This is the upper housing of a round robot vacuum, exposed to knocks and splashes, 100,000 a year. Measure from the body's centre: x toward the power switch, which is on the left seen from above, y forward, h above the joint plane, where a pan of 165 mm radius takes screws at (±158, −11), (±93.7, 27), (±77, 118) and (±122.5, −88). Inside hang the scanner (60 mm head at the centre; (±27, −30), (41, 4), (−29, 29), h 25), intake duct ((−31, −40), (−79, 45), (−31, 48), h 23.1), exhaust duct ((−84, 21.5), (−116, −61.5), h 24), key board ((±23, 124), h 25) and wall sensor ((−88, 109), h 21). A 296 mm panel, 2.5 mm thick, centred at y = −3, finishes the top at h 35. Two 11 mm keys come through at (±9, 124), and a guard over the scanner is screwed on from inside at (0, −36) and (±31.2, 18). Four microswitches stand in sleeves below and must be kept from rising; their upper ends are at (±63.7, 132.2), h −11.8, and (±142.1, 41.8), h 23.8. A container 201 mm wide, flaring to 225, with its front at y = −49.7 and its top at h 29, leaves rearward once its latch is drawn out of the deck at (0, −145); a front bumper moves back 4 mm. Switch and charging socket sit in the side wall, 16° and 26.5° behind the x axis.

So many units hang from this part that I mould it in one piece and let every post grow from the inside of the deck. PC-ABS takes the knocks better than plain ABS. The side wall and the deck under the panel are 2.2 mm thick, and the panel lies in a 2.5 mm recess, where it also hides the marks of the posts below. The posts at (±158, −11) and (±122.5, −88) stand past its edge, so their marks can show on the rim.

The side wall leans in by 2.7°. The vents and the seats for switch and socket are notches open to the joint plane, so the two mould halves form them along that lean without slides. The container's mouth is open to the rear and to the joint for the same reason.

A half lap 1.7 mm deep lines the wall up with the pan, and the pan's screws enter long cored posts. The front stops short of the side wall's radius and carries a ledge under the bumper's flange. A raised plinth with a 63 mm hole clears the scanner head by 1.5 mm all round. The plinth is hollow, and the scanner's four posts overhang that hollow by up to 1.1 mm. If they stopped level with the deck, they would trap the mould's steel behind them, so the part of each post that overhangs runs on 4 mm to the plinth's roof. The rest ends in the deck: it reaches up to 2.6 mm outside the plinth, where a longer post would come through the deck and lift the panel. Five low ribs stiffen the deck.

CAD program (build123d, mm):

```python
"""Top shell, drawn upside down: the joint plane is at z = 52, and the brief's h is 52 - z. Left and right are as seen from below."""

import math
from build123d import *

RIM_R = 165
DECK = 17
SEAM = 52  # base pan meets top shell
LAP_ARCS, LAP_R, LAP_H = [(-1.5, -10.5), (-29.5, -44)], 163.9, 1.5  # the half lap in that seam
WALL = 2.2
THIN = 2
DECK_IN, LEDGE_TOP = 21.7, 23.4
TRIM_R, TRIM_Y, TRIM_T, TRIM_GATE = 148, -3, 2.5, (0, 50)  # the deck's trim panel
DRAFT = 0.6
SLANT = math.tan(math.radians(DRAFT))
SHUT = 3  # the lean of an edge along which the mould's halves shut on each other, degrees
SHUT_SLANT = math.tan(math.radians(SHUT))
COVE = THIN / 2  # radius of the inside corners between walls
LEAN = 2.7  # of the upper side wall, degrees
SWEEP_Y, SWEEP_R, SWEEP = 12, 178.3, 15  # at the rear that wall sweeps in on a wider cone
LIP_Y = -4
WELLS = [(158, -11, 6), (93.7, 27, 7.5), (77, 118, 6)]  # case screws: x, y, diameter of the well in the pan
OVAL_SCREW = (122.5, -88)
CASE_SCREWS = [w[:2] for w in WELLS] + [OVAL_SCREW]
PILOT_S, PILOT_L = 1.8, 2.1  # for 2.2 and 2.6 thread-forming screws
CLEAR_S = 2.4
BUMPER_SWITCH, SWITCH_TURN = (66, 134.5, 70.4), 45  # each looks outward, and reports knocks on its own side
SWITCH = (5.3, 6.5, 13.3)
PLUNGER = 4
LIFT_PRESS = 1.8
PIVOT = (55.5, 59)
ARM_HANG = 36.5
HORN_ANGLE = 110
HORN_T = 4
SHOULDER = 41.5
SEAL_Y = -47.2
BIN_X = 100.7
BIN_FRONT = -49.7
BIN_RIM = 49.7
BIN_FLARE = [(BIN_X, -112), (112.5, -121.6)]
HOOK_Y = -145
TANK_TOP = 23
DUCT_Z, DUCT_EARS = 30.9, [(-31, -40), (-79, 45), (-31, 48)]
EXHAUST_LUGS = [(-84, 21.5), (-116, -61.5)]
LUG_Z = 28
EXHAUST_AT = 200
FORKS = [(71, 45, 35), (84, 10, 5), (90, -22, 20), (-71, 128, 90)]  # hold the top shell's leads clear of the screw posts: x, y, turn
SCANNER_EARS, SCANNER_Z, SCANNER_MOTOR = [(-27, -30), (27, -30), (41, 4), (-29, 29)], 27, (14, 46)
PLINTH_Z = 15
TURRET_R = 41
TURRET_POSTS = [(36 * math.cos(math.radians(a)), 36 * math.sin(math.radians(a))) for a in (30, 150, 270)]
KEYS_Y = 124
KEY_X = 9
KEY_BOARD_Z = 27
KEY_BOARD_HOLES = [(-23, -6), (23, -6)]
KEY_BOARD_Y = KEYS_Y + 6
WALL_SENSOR, SENSOR_TURN = (-88, 109), 39
VENT_ANGLES, ROCKER_AT, JACK_AT = range(-43, -32, 2), (-16, 45.6), (-26.5, 47.5)
ROCKER_R, ROCKER_BAY = 159.6, 22.6  # the switch is sunk, so that no wall works it
SIDES = (-1, 1)
CUT = Mode.SUBTRACT


def polar(r, angle):
    return r * math.cos(math.radians(angle)), r * math.sin(math.radians(angle))


def both(*points):
    """Each point on the left and on the right."""
    return [(s * p[0], *p[1:]) for p in points for s in SIDES]


def rect(x0, x1, y0, y1, r=0):
    with BuildSketch() as s:
        with Locations(((x0 + x1) / 2, (y0 + y1) / 2)):
            RectangleRounded(abs(x1 - x0), abs(y1 - y0), r) if r else Rectangle(abs(x1 - x0), abs(y1 - y0))
    return s.sketch


def tiles(w, h, *centres, r=0, turn=0):
    with BuildSketch() as s:
        with Locations(*(centres or [(0, 0)])):
            RectangleRounded(w, h, r, rotation=turn) if r else Rectangle(w, h, rotation=turn)
    return s.sketch


def discs(d, *centres):
    with BuildSketch() as s:
        with Locations(*(centres or [(0, 0)])):
            Circle(d / 2)
    return s.sketch


def outline(points, r=0):
    """A polygon; a third number in a point rounds that corner, r rounds the others."""
    with BuildSketch() as s:
        with BuildLine():
            Polyline(*[p[:2] for p in points], close=True)
        make_face()
        for p in points:
            if radius := (p[2] if len(p) > 2 else r):
                fillet(s.vertices().sort_by_distance((*p[:2], 0))[0], radius)
    return s.sketch


def link(a, da, b, db=None):
    """Two circles and the tangents between them."""
    ra, rb, way = da / 2, (db or da) / 2, math.degrees(math.atan2(b[1] - a[1], b[0] - a[0]))
    open_ = math.degrees(math.acos((ra - rb) / math.dist(a, b)))
    on = lambda c, r, t: Vector(*c) + Vector(*polar(r, way + t))
    with BuildSketch() as s:
        with BuildLine():
            ThreePointArc(on(a, ra, open_), on(a, ra, 180), on(a, ra, -open_))
            Line(on(a, ra, -open_), on(b, rb, -open_))
            ThreePointArc(on(b, rb, -open_), on(b, rb, 0), on(b, rb, open_))
            Line(on(b, rb, open_), on(a, ra, open_))
        make_face()
    return s.sketch


def arc_band(r0, r1, a0, a1):
    """Part of a ring, between two bearings."""
    return (discs(2 * r1) - discs(2 * r0)) & outline([(0, 0), polar(2 * r1, a0), polar(2 * r1, a1)])


def pair(sketch):
    """A sketch and its mirror image on the other side."""
    with BuildSketch() as s:
        add(sketch)
        mirror(about=Plane.YZ)
    return s.sketch


def prism(sketch, z0, z1, taper=DRAFT, on=Plane.XY, r=0):
    """The sketch extruded from z0 to z1, narrowing by the draft as it goes; r rounds the edges of its far end."""
    way = on.z_dir * (1 if z1 > z0 else -1)
    start = Plane(on.origin + on.z_dir * z0, z_dir=way)
    bodies = [Solid.extrude(on.offset(z0).location * face, way * abs(z1 - z0)) for face in sketch.faces()]
    if taper:
        bodies = [b.draft([f for f in b.faces() if abs(f.normal_at().dot(way)) < 0.5], start, taper) for b in bodies]
    if r:
        bodies = [b.fillet(r, b.faces().sort_by(Axis(start.origin, way))[-1].edges()) for b in bodies]
    return Part(bodies)


def rise(sketch, z0, z1, taper=DRAFT, on=Plane.XY, within=None):
    """A drafted boss, rib or wall on the piece that is being built."""
    body = prism(sketch, z0, z1, taper, on)
    add([s for b in body.solids() for s in (b & within).solids()] if within else body)


def sink(sketch, z0, z1, taper=DRAFT, on=Plane.XY, r=0):
    """A drafted pocket or hole, from its mouth at z0; r rounds the corner at its floor."""
    add(prism(sketch, z0, z1, taper, on, r), mode=CUT)


def cove(part, pick=lambda edge: True, r=COVE):
    """Rounds the sharp inside corners that the piece has so far, or those that pick chooses."""
    seen, corners = {}, []
    for face in part.faces():
        for edge in filter(pick, face.edges()):
            if other := seen.get(edge):
                a, b = face.normal_at(edge @ 0.5), other.normal_at(edge @ 0.5)
                if a.get_angle(b) > 40 and a.cross(b).dot(edge % 0.5) < 0:
                    corners.append(edge)
            seen[edge] = face
    fillet(corners, r)


def level(*heights):
    """Picks the edges that lie at these heights."""
    return lambda edge: any(all(abs((edge @ t).Z - z) < 0.01 for t in (0, 0.5, 1)) for z in heights)


def posts(centres, root, top, pilot, depth=None, within=None):
    """Screw bosses, cored for a thread-forming screw, with a lead-in."""
    way = 1 if root > top else -1
    rise(discs(pilot + 3.4 + abs(root - top) / 50, *centres), root, top, within=within)
    depth = depth or abs(root - top)
    add([turned([(0, top - way), (pilot / 2 + 0.3, top - way), (pilot / 2 + 0.3, top), (pilot / 2, top + way * 0.3),
                 (pilot / 2 - depth / 105, top + way * depth), (0, top + way * depth)], c) for c in centres], mode=CUT)


def turned(points, at=(0, 0), seam=90):
    """A body of revolution about an upright axis, from (r, z) points."""
    return Pos(*at) * Rot(0, 0, seam) * Solid.revolve(Plane.XZ * outline(points).face(), 360, Axis.Z)


ALONG_X = Plane.YZ  # sketch in (y, z), depth along +x


def wall_r(z):
    """Radius of the upper side wall, which leans in toward the deck."""
    return RIM_R - (SEAM - z) * math.tan(math.radians(LEAN))


def upper_skin(by, deck, end, r=0):
    """The upper side wall with its rear sweep, moved in by a wall; r rounds the deck's edge."""
    sweep_r = lambda z: SWEEP_R - (SEAM - z) * math.tan(math.radians(SWEEP))
    cone = lambda radius, z0, z1, centre: turned([(0, z0), (radius(z0) - by, z0, r), (radius(z1) - by, z1), (0, z1)], centre)
    return cone(wall_r, deck, end, (0, 0)) & cone(sweep_r, deck - 0.4, end + 1, (0, SWEEP_Y))


def bin_plan(grow=0.0, front=BIN_FRONT, r=4):
    (x0, y0), (x1, y1) = BIN_FLARE
    right = [(x0 + grow, front, r), (x0 + grow, y0 + grow / 3, 3), (x1 + grow, y1 + grow / 3), (x1 + grow, -200)]
    return outline(right + [(-p[0], *p[1:]) for p in right[::-1]])


def bay_wall():
    """Plan of the two walls that flank the bin."""
    return pair(bin_plan(2.9, SEAL_Y, 0) & rect(90, 130, -135, SEAL_Y))


def rear_half(deck, knee, seam):
    """All that lies behind the bumper. Its front is drafted from the deck to the knee, and leans from there to the seam."""
    y = -abs(knee - deck) * SLANT
    return prism(outline([(-200, deck), (0, deck), (y, knee), (y - abs(seam - knee) * SHUT_SLANT, seam), (-200, seam)]), -200, 200, 0, ALONG_X)


TOP_REAR = (DECK - 1, LEDGE_TOP, SEAM + 1)
BUMPER_SWITCHES = [Pos(*p) * Rot(0, 0, -s * SWITCH_TURN) for p, s in zip(both(BUMPER_SWITCH), SIDES)]


def side_notches(grow=0.0):
    """Exhaust slots on the left, cooling slots on the right, and the seats of the power switch and the charging socket, all open to the seam."""
    slot = lambda angle, w, top, r=158: prism(Rot(0, 0, angle) * rect(r - grow, 170, -w / 2 - grow, w / 2 + grow), SEAM + 0.5, top - grow)
    vents = [slot(a, 3, 32) for a in VENT_ANGLES] + [slot(EXHAUST_AT + a, 3.2, 28) for a in range(-7, 8, 2)]
    return vents + [slot(ROCKER_AT[0], ROCKER_BAY, 23, ROCKER_R), slot(ROCKER_AT[0], 19.4, ROCKER_AT[1] - 6.5, 155), slot(JACK_AT[0], 8.3, JACK_AT[1] - 4.15)]


def top_bay(grow=0.0):
    return prism(bin_plan(0.6 + grow, SEAL_Y + 1, 0), SEAM + 1, TANK_TOP - 0.6 - grow)


def arm_point(r, side, turn=0.0):
    """(y, z) of a point on the lever by which a wheel's swinging arm presses its lift switch: r from the arm's pivot, side toward the rear, with the arm turned in by turn degrees."""
    lean = HORN_ANGLE - 90 - ARM_HANG + turn
    return PIVOT[0] + r * math.sin(math.radians(lean)) - side * math.cos(math.radians(lean)), PIVOT[1] - r * math.cos(math.radians(lean)) - side * math.sin(math.radians(lean))


LIFT_SWITCH = (142.1, arm_point(22.9, HORN_T / 2 + 0.9)[0] + 1 - PLUNGER + LIFT_PRESS, SHOULDER - SWITCH[2] / 2)
LIFT_SWITCHES = [Pos(*p) for p in both(LIFT_SWITCH)]

front, inside = rect(-200, 200, -WALL, 200), upper_skin(0.8, DECK + 2, SEAM)
with BuildPart() as p:
    add((upper_skin(0, DECK, SEAM, 4.2) - upper_skin(WALL, DECK_IN, SEAM + 1)) & rear_half(*TOP_REAR))
    rise(discs(304.6, (0, LIP_Y)) & front, DECK_IN, DECK, 2)
    rise((discs(321, (0, LIP_Y)) - discs(298, (0, LIP_Y))) & front, LEDGE_TOP - WALL, LEDGE_TOP, 0)  # ledge under the bumper's flange
    rise(pair(rect(150, 162.5, -WALL, -0.4)), 21, LEDGE_TOP, 0)
    sink(discs(2 * TRIM_R + 0.6, (0, TRIM_Y)), DECK, DECK + TRIM_T, 0)
    sink(discs(8, TRIM_GATE), DECK + TRIM_T, DECK + TRIM_T + 0.6, 10)  # room for the panel's gate
    sink((discs(318) - discs(2 * TRIM_R + 5, (0, TRIM_Y))) & (rect(-200, 200, -80, -WALL - 1) - rect(-200, 0, -90, -24)), DECK_IN + 0.1, DECK + 3.2, 2)
    add(turned([(0, PLINTH_Z), (TURRET_R, PLINTH_Z, 1), (TURRET_R + 0.3, DECK_IN - 1), (0, DECK_IN - 1)]))
    sink(discs(2 * TURRET_R - 4.4), DECK_IN, PLINTH_Z + WALL, 2)
    sink(discs(63) + discs(CLEAR_S, *TURRET_POSTS), PLINTH_Z, PLINTH_Z + 3, 0)
    rise(bay_wall(), DECK_IN - 2, BIN_RIM - 0.3, within=inside)
    add(top_bay(), mode=CUT)
    cove(p.part, lambda edge: BIN_X < abs((edge @ 0.5).X) < BIN_FLARE[1][0] and (edge @ 0.5).Y < SEAL_Y - 1 and level(DECK_IN, TANK_TOP - 0.6)(edge))
    rise(Rot(0, 0, ROCKER_AT[0]) * tiles(12, ROCKER_BAY + 4.2, (ROCKER_R + 3.9, 0)), DECK_IN - 2, SEAM, within=inside)
    add(side_notches(), mode=CUT)
    rise(tiles(4, 2, *both((161.3, WELLS[0][1]))), DECK_IN - 2, SEAM - 1, within=inside)
    for a0, a1 in LAP_ARCS:
        sink(pair(arc_band(RIM_R - WALL - 0.6, LAP_R + 0.1, a0 + 0.2, a1 - 0.2)), SEAM, SEAM - LAP_H - 0.2, 0)
    with BuildPart():
        posts(CASE_SCREWS, DECK_IN - 1.8, SEAM, PILOT_L, 20)
        mirror(about=Plane.YZ)
    posts(EXHAUST_LUGS, DECK_IN - 0.5, LUG_Z, PILOT_S, 6)
    for place in BUMPER_SWITCHES + LIFT_SWITCHES:  # keep the microswitches in their sleeves
        x, y, z = (place * Pos(0, -SWITCH[1] / 2, -SWITCH[2] / 2)).position
        rise(tiles(5.4, 1.9, (x, y)) + tiles(1.9, 5.4, (x, y)), DECK_IN - 0.5, z - 0.1)
    rise((link((0, 0), 83, SCANNER_MOTOR, 24) - link((0, 0), 80, SCANNER_MOTOR, 21)) & rect(-24, 60, 10, 80), DECK_IN - 0.5, SCANNER_Z - 0.3)  # fences the leads off the belt
    for x, y, turn in FORKS:
        rise(Pos(x, y) * Rot(0, 0, turn) * tiles(1.4, 5, *both((3.8, 0))), DECK_IN - 0.5, 30)
    # over the plinth's hollow the scanner's posts run on to its roof, and trap no steel; the rest of them ends in the deck, clear of the trim panel
    room = turned([(0, PLINTH_Z), (TURRET_R - 1, PLINTH_Z), (TURRET_R - 1, DECK_IN - 0.5), (TURRET_R + 5, DECK_IN - 0.5), (TURRET_R + 5, SCANNER_Z + 1), (0, SCANNER_Z + 1)])
    posts(SCANNER_EARS, PLINTH_Z + WALL - 0.5, SCANNER_Z, PILOT_S, 5.6, within=room)
    posts(DUCT_EARS, DECK_IN - 0.5, DUCT_Z - THIN, PILOT_S, 6)
    posts([(x, KEY_BOARD_Y + y) for x, y in KEY_BOARD_HOLES], DECK_IN - 0.5, KEY_BOARD_Z, PILOT_S, 5.8)
    posts([WALL_SENSOR], DECK_IN - 0.5, 31, PILOT_S, 7)
    sink(discs(11.6, *both((KEY_X, KEYS_Y))) + tiles(16, 4.6, (0, HOOK_Y + 0.4)), DECK, DECK_IN + 0.1, 0)  # keys, and the latch's keeper
    add([prism(Rot(0, 0, 18 + 36 * k) * rect(62, 108, -0.6, 0.6), DECK_IN - 0.5, DECK_IN + 1.4, 0) for k in range(5)])  # stiffening ribs
    # the front wall behind the bumper, slotted for the dock receivers and the wall sensor
    rise((discs(318, (0, LIP_Y)) - discs(313, (0, LIP_Y))) & rect(-118, 118, 0, 200), LEDGE_TOP - 0.5, 62)
    sink(rect(-26, 26, 140, 170) + Pos(*WALL_SENSOR) * Rot(0, 0, SENSOR_TURN) * rect(-10, 10, 5, 30), 62.1, 28)

result = p.part
```
